We need the left side wall of a drone's flat body, 100 a year. It closes the bay between two decks 54 mm apart and ties them together in shear.

Datum: body centre, y forward, bay mid-height.
- Outer face at x = −132. The end walls begin at y = ±218.3, and arm clamps stand in the corners from y = ±212.
- M3 screws enter from outside through both decks at x = −120, y = −180, −140, 10, 140 and 180. Nobody can hold a nut inside.
- Four upright 10 mm tubes cross the bay at x = −114. They shift with the tanks they carry: allow 3 mm of total travel at y = −30 and −120, 4 at −198, 6 at 198.
- An engine post hangs under the lower deck at (−120, −85). Its M6 screw goes in from inside the bay, turned by a long key from above, and takes 160 N in a hard landing.

Expect spray and dust.

The wall has to meet two decks and carry threads at both, so a folded channel does the job in one piece: a 54 mm web with two 20 mm flanges pointing inward. I use 1.5 mm 5052-H32, which bends well at a 1.5 mm inside radius, cut by laser and folded.

The flanges stop at y = ±208, 4 mm short of the arm clamps. The web runs on to ±217.8 to close the side, and 2 mm reliefs separate the two.

Ten 4.2 mm holes take pressed-in M3 nuts, so every M3 screw is driven from outside. Notches open from the flange edges let the four tubes through. They are 13, 13, 14 and 16 mm wide: the tube plus its travel. At least 10 mm of flange remains behind each.

At the engine post the lower flange has a 6.6 mm hole for the M6 screw. The upper one has 8 mm, for the key alone.

The part in OpenSCAD (millimetres):

```openscad
// Left wall. Built as the right wall upside down, and turned over into its place.

$fn = 96;
eps = 0.01;

SIDES = [1, -1];
CLEAR_M6 = 6.6;  // ISO 273 medium
CLINCH_M3 = 4.2;  // self-clinching nut: shank
WHEELBASE = 1500;
ROTOR_XY = WHEELBASE / 2 / sqrt(2);
ARM_ANGLE = 35;
ARM_REACH = 505;  // rotor axis to the body's corner
BODY_X = 132;  // half width
BAY_H = 54;
ROOT = [ROTOR_XY, ROTOR_XY] - ARM_REACH * [cos(ARM_ANGLE), sin(ARM_ANGLE)];
SIDE_END = ROOT.y - (BODY_X - ROOT.x) / tan(ARM_ANGLE);
WALL_T = 1.5;
BEND_R = 1.5;
FLANGE = 20;
RELIEF = 2;
WEB_H = BAY_H - 0.4;
SIDE_FLANGE_Y = 208;
RAIL_X = BODY_X - 12;  // screw line in the flanges
SIDE_SCREW_YS = [-180, -140, 10, 140, 180];
TANK_BOLT_X = 114;
SPRAY_BOLT_YS = [-30, 198];
FUEL_BOLT_YS = [-120, -198];
KEY_HOLE = 8;  // lets the hex key for the engine post's screw through the upper flange
SPACER_D = 10;
SPRAY_SLOTS = [3, 6];
FUEL_SLOTS = [3, 4];
POST = [RAIL_X, -85];

side = -1;
relief_z = BAY_H / 2 - WALL_T - BEND_R - 1;


// A area from x_min to the web, with its two corners rounded about the bends' centres.
module bend_area(x_min, radius) {
    bend_x = BODY_X - WALL_T - BEND_R;
    bend_y = BAY_H / 2 - WALL_T - BEND_R;
    hull() {
        for (s = SIDES)
            translate([bend_x, s * bend_y])
                circle(radius);
        translate([x_min, -bend_y - radius])
            square([1, 2 * (bend_y + radius)]);
    }
}

// The section of a wall: a web and two flanges that point to its lower side.
module channel() {
    difference() {
        bend_area(BODY_X - FLANGE, BEND_R + WALL_T);
        bend_area(BODY_X - FLANGE - 1, BEND_R);
    }
}

module flange_holes(places, diameter, flanges = SIDES) {
    for (p = places, s = flanges)
        translate([p.x, p.y, s > 0 ? 0 : -BAY_H])
            cylinder(d = diameter, h = BAY_H);
}

// A slot along x, through both flanges.
module tank_slot(y, travel) {
    translate([0, y, -BAY_H])
        linear_extrude(2 * BAY_H)
            hull()
                for (x = [TANK_BOLT_X - FLANGE, TANK_BOLT_X])
                    translate([x, 0])
                        circle(d = SPACER_D + travel);
}

module web() {
    relief_y = SIDE_FLANGE_Y + RELIEF;
    difference() {
        translate([BODY_X - WALL_T, 1 - SIDE_END, -WEB_H / 2])
            cube([WALL_T, 2 * (SIDE_END - 1), WEB_H]);
        for (s = SIDES)
            translate([BODY_X - WALL_T - eps, -relief_y, s > 0 ? relief_z : -BAY_H])
                cube([WALL_T + 2 * eps, 2 * relief_y, BAY_H - relief_z]);
    }
}

difference() {
    union() {
        web();
        rotate([90, 0, 0])
            linear_extrude(2 * SIDE_FLANGE_Y, center = true)
                channel();
    }
    flange_holes([for (y = SIDE_SCREW_YS) [RAIL_X, y]], CLINCH_M3);
    for (i = [0, 1]) {
        tank_slot(SPRAY_BOLT_YS[i], SPRAY_SLOTS[i]);
        tank_slot(FUEL_BOLT_YS[i], FUEL_SLOTS[i]);
    }
    flange_holes([POST], CLEAR_M6, [-side]);
    flange_holes([POST], KEY_HOLE, [side]);
}
```
